Seals the lid of a mower's gear beam, which holds gear oil and is vented, so there is no pressure.

Neighbours, with x along the beam from its middle and y across:
- A welded steel frame, not machined and so slightly wavy: x from −605 to 570, 190 mm wide, 5 mm corners. Its window runs from x = −578 to 548 and is 132 mm wide, with 10 mm corners.
- A 4 mm steel lid on top.
- Thirty M8 bolts in rows at y = ±74, at x = −585, ±497.5, ±437.5, ±350, ±262.5, ±175, ±87.5, 0 and 540. They are screwed in from above, into threads cut right through the 8 mm frame and open to the inside of the beam.

The bolts also hold loaded brackets, so they must not lose tension as the joint settles. Splashing oil inside, rain outside. Sealant may be used. The lid is seldom opened. Yearly need: 400.

Two demands pull against each other: the joint must fill a wavy frame, yet must not creep under bolts that carry brackets. A thick soft gasket would fill the waves and then let the bolts go slack. I use hard fibre gasket card only 0.5 mm thick, and leave the waves to oil-proof sealant on both faces.

The outline repeats the frame and its window, so nothing hangs into the oil and the whole face is used. That leaves webs 29 mm wide along the sides and 27 and 22 mm at the ends, stiff enough to handle as one piece. One piece also has no joints to leak.

The thirty holes are 9 mm, so the M8 bolts pass through the card without tearing it. Their inner edges keep 3.5 mm of card towards the window, its narrowest place. The card alone does not seal the bolts: their threads are open to the beam below, and oil can creep up them and out under the heads. Each bolt must therefore go in with oil-proof thread sealant. The shape is laser cut, which needs no die at this volume.

The part in CadQuery (millimetres):

```python
"""Gasket."""

import cadquery as cq

CLEAR = {8: 9, 10: 11, 12: 13.5, 16: 17}  # ISO 273 clearance holes
FRAME_X = (-605, 570)
FRAME_W = 190
WINDOW_X = (-578, 548)
WINDOW_W = 132
GASKET_T = 0.5  # hard fibre jointing keeps the bolts tight; it is bedded on both faces in oil-proof silicone sealant, which fills the frame's waves
LID_FIRST, LID_LAST, LID_ROW = -585, 540, 74
LID_PITCH = 87.5  # of the lid's bolts, from one stay pad to the other
STAY_PAD_X = 467.5
RAIL_BOLTS, LID_BOLTS, PAD_BOLTS = ([(x, s * LID_ROW) for x in row for s in (-1, 1)] for row in ((LID_FIRST, LID_LAST), [k * LID_PITCH for k in range(-4, 5)], (-30, 30)))
STAY_BOLTS = [(s * STAY_PAD_X + x, y) for s in (-1, 1) for x, y in PAD_BOLTS]
LID_HOLES = RAIL_BOLTS + LID_BOLTS + STAY_BOLTS


def rounded_plate(x_range, width, radius):
    return (
        cq.Workplane("XY")
        .moveTo(sum(x_range) / 2, 0)
        .rect(x_range[1] - x_range[0], width)
        .extrude(GASKET_T)
        .edges("|Z")
        .fillet(radius)
    )


result = (
    rounded_plate(FRAME_X, FRAME_W, 5)
    .cut(rounded_plate(WINDOW_X, WINDOW_W, 10))
    .faces(">Z")
    .workplane(origin=(0, 0, 0))
    .pushPoints(LID_HOLES)
    .hole(CLEAR[8])
)
```
